On a field robot's damper, the lower end of the coil spring needs something to stand on. The spring is 16.5 mm outside, of 1.4 mm wire, and pushes with up to 47 N. The damper's 4 mm rod ends in a shoulder and a 10 mm long M3 stud; a ball end with a 6 mm round face screws onto this stud and needs at least 7 mm of it. The seat goes between shoulder and ball end, must keep the spring central, and works in dust and sand. Eight a year.

Only 3 mm of the stud is free, so the seat is a thin stepped washer, 2.5 mm thick in all. Its flange is 16.5 mm across, as wide as the spring, and 1.5 mm thick. A spigot 13 mm across and 1 mm high stands inside the spring's 13.7 mm bore and centres it with 0.35 mm of play all round.

Tightening the ball end clamps the seat against the rod's shoulder, so it needs no fixing of its own. The hole is 3.1 mm, just over the stud.

At the edge of the ball end's face, 47 N on a 4.5 mm lever bends the 2.5 mm section with about 11 MPa. Aluminium 6061-T6 carries that easily and doesn't rust. The seat is turned and drilled on the bar and parted off in one set-up, then tumbled to take off the burrs.

CAD program (build123d, mm):

```python
"""Spring seat."""

from build123d import *

EDGE = 0.3  # chamfer round the flange's underside
DAMPER_D = 13
CAP_D = 16.5
SEAT_T, SEAT_SPIGOT = 1.5, 1


def outline(plane, points, radius=0):
    with BuildSketch(plane) as shape:
        with BuildLine():
            Polyline(*points, close=True)
        make_face()
        if radius:
            fillet(shape.vertices(), radius)
    return shape.sketch


def turned(*points, mode=Mode.ADD):
    """Revolves a half section of (radius, z) about z."""
    revolve(outline(Plane.XZ, points), Axis.Z, mode=mode)


with BuildPart() as spring_seat:
    turned((0, 0), (CAP_D / 2 - EDGE, 0), (CAP_D / 2, EDGE), (CAP_D / 2, SEAT_T), (DAMPER_D / 2, SEAT_T), (DAMPER_D / 2, SEAT_T + SEAT_SPIGOT), (0, SEAT_T + SEAT_SPIGOT))
    Hole(1.55)

result = spring_seat.part
```
